This is the magnet body of a spring-applied holding brake, 3,000 a year. Stations run rearward from its mounting face; angles are seen from the rear, with 90 degrees at the top.

The motor's bracket gives a locating bore of 134 x 4 deep and four M6 threads on radius 60.5 at 79 degrees and its quarter turns. The armature's face lies at 32.7 with the brake closed and must travel 0.2. Four spacers, 9 across, stand on the body on radius 60.5 at 34 degrees and quarter turns, each held by an M5 screw reaching 10.6 in.

It houses a potted coil, 76.2 to 104.8 diameter and 22 long, and eight springs, 11 outside and 24 long at 330 N each. A hub 42 across turns inside it. The coil's two leads leave upward at 27, through a bracket hole that is reached only once the body is seated. Holding torque is about 91 N m.

The body is a magnet's core, so it is soft S235 steel, turned from thick tube and zinc plated. It is 32.5 mm long, which leaves the 0.2 mm gap, and 133.92 across to slide into the 134 bore. The 46 mm bore clears the turning hub by 2 mm all round.

The coil groove is 23 deep, so the coil lies 1 mm below the pole face and 9.5 mm of steel closes the circuit behind it.

The springs go outside the coil, on radius 59.5, where they load the armature near its rim. Starting at 12 degrees and 45 apart, their pockets fall midway between screws and spacers. Each is 11.5 wide and 23.8 deep, which sets the spring to 24 with the brake closed. The steel beside a pocket is thin: 1.25 mm toward the coil and 1.7 at the rim.

A groove 2.5 deep runs from the lead hole to the mounting face, and the leads lie in it while the body slides home.

The part in OpenSCAD (millimetres):

```openscad
// Brake body.

$fn = 96;
RING_FN = 360;  // for the large radii
eps = 0.01;

LEAD_IN = 0.5;
PLAY = 0.08;  // comes off each spigot's diameter
PITCH = [[2.5, 0.45], [3, 0.5], [4, 0.7], [5, 0.8], [6, 1], [8, 1.25], [10, 1.5], [12, 1.75]];
CLEAR = [[2.5, 2.7], [3, 3.4], [4, 4.5], [5, 5.5], [6, 6.6], [10, 11]];
LEAD_HOLE_Z = 300;
BRAKE_Z = 273;
BRAKE_D = 134;
BRAKE_L = 32.5;
BRAKE_HOLE = 46;
COIL_R = [38, 52.5];
COIL_DEPTH = 23;
COIL_LEAD_D = 6;
COIL_LEAD_Z = LEAD_HOLE_Z;
COIL_LEAD_GROOVE = 2.5;
SPRING_R = 59.5;
BRAKE_R = 60.5;  // spacers and screws stand on this one, outside the disc
SPRING_ANGLES = [12:45:359];
MOUNT_ANGLES = [79:90:359];
SPACER_ANGLES = [34:90:359];
SPRING_FITTED = 24;
SPRING_POCKET_D = 11.5;
SPACER_DEPTH = 14;
AIR_GAP = 0.2;

SPRING_POCKET = SPRING_FITTED - AIR_GAP;

function lean(depth, angle) = depth * tan(angle);

// Depth of the tap drill under a blind thread.
function drilled(size, depth) = depth + 2 * lookup(size, PITCH);

module circle_of(r, angles) {
    for (a = angles)
        rotate(a) translate([r, 0, 0]) children();
}

// A plane that looks up, at a height above the axis; its y runs forward, toward the mounting face.
module top_plane(height, z = 0) {
    translate([0, height, z]) rotate([-90, 0, 0]) children();
}

// A hole down from z = 0.
module hole(d, depth) {
    translate([0, 0, -depth]) cylinder(d = d, h = depth + eps);
}

// A blind thread at its major diameter, over its tap drill; the mouth is at z = 0.
module tapped_hole(size, depth) {
    core = (size - lookup(size, PITCH)) / 2;
    floor_z = drilled(size, depth);
    rotate_extrude()
        polygon([
            [0, eps], [size / 2, eps], [size / 2, -depth], [core, -depth],
            [core, -floor_z], [0, -floor_z - lean(core, 20)]
        ]);
}

module chamfered_ring(bore, outside, width, edge = LEAD_IN) {
    r0 = bore / 2;
    r1 = outside / 2;
    rotate_extrude($fn = RING_FN)
        polygon([
            [r0, edge], [r0 + edge, 0], [r1 - edge, 0], [r1, edge],
            [r1, width - edge], [r1 - edge, width], [r0 + edge, width], [r0, width - edge]
        ]);
}

module annulus(bore, outside) {
    difference() {
        circle(d = outside, $fn = RING_FN);
        circle(d = bore, $fn = RING_FN);
    }
}

difference() {
    chamfered_ring(BRAKE_HOLE, BRAKE_D - PLAY, BRAKE_L);

    translate([0, 0, BRAKE_L - COIL_DEPTH])
        linear_extrude(COIL_DEPTH + eps)
            annulus(2 * COIL_R[0], 2 * COIL_R[1]);

    translate([0, 0, BRAKE_L]) {
        circle_of(SPRING_R, SPRING_ANGLES) hole(SPRING_POCKET_D, SPRING_POCKET);
        circle_of(BRAKE_R, MOUNT_ANGLES) hole(lookup(6, CLEAR), BRAKE_L + eps);
        circle_of(BRAKE_R, SPACER_ANGLES) tapped_hole(5, SPACER_DEPTH);
    }

    top_plane(BRAKE_D / 2, COIL_LEAD_Z - BRAKE_Z)
        hole(COIL_LEAD_D, BRAKE_D / 2 - COIL_R[1] + 2);

    // the leads lie here while the body slides in
    top_plane(BRAKE_D / 2 - COIL_LEAD_GROOVE)
        linear_extrude(COIL_LEAD_GROOVE + eps)
            hull()
                for (side = [-1, 1])
                    translate([0, side * (COIL_LEAD_Z - BRAKE_Z)]) circle(d = COIL_LEAD_D);
}
```
